This sheet closes the front, the sloping console and the first part of the roof of a control cabinet, to IP54. It is welded to two bent tubes of Ø30, their centre lines 466 mm apart. Measured from the deck and the cabinet's front face, the outside rises upright to 820 mm, slopes back at 21° to 1,020 mm at 520 mm depth, then runs level to the rear skin at 620 mm. The tubes' bends have a centre-line radius of 50 mm. A door 410 × 710 mm sits flush in the front, its lower edge 35 mm above the deck. A gutter, 422 × 718 mm outside, is welded to the back of the sheet round the doorway, and its lip presses into the seal on the door. The console takes a touch screen (body 230 × 345, bezel 255 × 370 mm), an emergency stop and five push buttons, two of them a two-hand control. Two Ø52 lamps go on the roof. Buttons and lamps all fit 22 mm panel holes. 200 a year.

One sheet from roof to deck leaves no seam across the face that the operator sees and that water runs down. I cut it by laser from 2 mm DC01 and roll it twice, to an inside radius of 65 mm, which is the outer radius of the bent tubes. It is 466 mm wide, so its edges lie along the tubes' crowns, where they are welded, and the tubes themselves round the cabinet's corners.

The door's opening is 414 × 714 mm, 2 mm clear all round. That leaves 26 mm of sheet at each side.

The screen's cut-out is 231 × 346 mm, so the bezel laps it by 12. Stop and three buttons stand in a row below the screen, with the stop at one end. The two-hand buttons are above it, 290 mm apart between centres. Their caps are 17 mm wide, which leaves 273 mm between them; ISO 13851 asks at least 260, to keep one hand from spanning both. In line with the row's outer holes, at 135 mm each side of the middle, they would leave 253, which is 7 short. A hand and the elbow of the same arm could still press both, which the standard also forbids. Distance alone would take 550 mm, more than the sheet's width, so each of the two also needs a shroud, clamped under its bezel in the same hole, that lets a finger in but keeps an elbow off the cap. I ask the designer who fits out the console for these two: a collar 30 mm inside, 40 outside and 20 high, on a 2 mm flange with a gasket under it. The sheet is flat there, and leaves 35 mm between the collar and the screen's bezel. The lamps sit 560 mm back, just behind the bend, because their bases need flat sheet.

The model, in OpenSCAD:

```openscad
// Console skin. x runs back from the cabinet's front face, and z up from the floor, 130 below the top of the deck.

$fn = 180;

DECK = 130;
CAB_HALF = 250;
TOP = 1150;
KNEE = 520;
SLOPE = 21;
SKIN = 2;
EDGE_D = 30;
EDGE_R = 50;
EDGE_IN = SKIN + EDGE_D / 2;
EDGE_Y = CAB_HALF - EDGE_IN;
SKIN_SEAM = 620;  // welded and ground flush
FRONT_TOP = TOP - KNEE * tan(SLOPE);
DOOR_HALF = 205;
DOOR_Z0 = 165;
DOOR_Z1 = 875;
DOOR_GAP = 2;
// along the slope from its lower corner
SCREEN_AT = 312;
SCREEN_L = 255;
SCREEN_W = 370;
SCREEN_LIP = 12;
ROW_AT = 112;
STOP_Y = 135;
RUN_BUTTONS = [[ROW_AT, 25], [ROW_AT, -55]];
RESET_BUTTON = [ROW_AT, -135];
RELEASE_BUTTONS = [[495, 145], [495, -145]];  // the two-hand control, 260 or more between caps
BUTTONS = concat(RUN_BUTTONS, [RESET_BUTTON], RELEASE_BUTTONS);
BUTTON_HOLE = 22.3;  // IEC 60947-5-1
LAMP_X = 560;
LAMP_Y = 165;
SKIN_R = EDGE_R + EDGE_D / 2;
eps = 1;

// Centres of the bends, joined up and carried on past both ends of the sheet.
module bend_core() {
    r = SKIN_R + SKIN;
    offset(delta = -r)
        polygon([
            [SKIN_SEAM + 2 * r, TOP],
            [KNEE, TOP],
            [0, FRONT_TOP],
            [0, DECK - 2 * r],
            [SKIN_SEAM + 2 * r, DECK - 2 * r]
        ]);
}

// Sheet of thickness SKIN, bent to the inner radius SKIN_R.
module bent_section() {
    intersection() {
        difference() {
            offset(r = SKIN_R + SKIN) bend_core();
            offset(r = SKIN_R) bend_core();
        }
        translate([-eps, DECK])
            square([SKIN_SEAM + eps, TOP - DECK + eps]);
    }
}

module bored(d, depth) {
    translate([0, 0, -depth])
        cylinder(d = d, h = depth + eps);
}

// A place on the slope, with x up it and z out of it.
module on_console() {
    translate([0, 0, FRONT_TOP])
        rotate([0, -SLOPE, 0])
            children();
}

difference() {
    rotate([90, 0, 0])
        linear_extrude(height = 2 * EDGE_Y, center = true)
            bent_section();

    // door
    translate([0, 0, (DOOR_Z0 + DOOR_Z1) / 2])
        cube([10, 2 * (DOOR_HALF + DOOR_GAP), DOOR_Z1 - DOOR_Z0 + 2 * DOOR_GAP], center = true);

    on_console() {
        // screen
        translate([SCREEN_AT, 0, 0])
            cube([SCREEN_L - 2 * SCREEN_LIP, SCREEN_W - 2 * SCREEN_LIP, 10], center = true);

        // stop and buttons
        for (p = concat([[ROW_AT, STOP_Y]], BUTTONS))
            translate([p[0], p[1], 0])
                bored(BUTTON_HOLE, SKIN + 1);
    }

    // lamps
    for (side = [-1, 1])
        translate([LAMP_X, side * LAMP_Y, TOP])
            bored(BUTTON_HOLE, SKIN + 1);
}
```
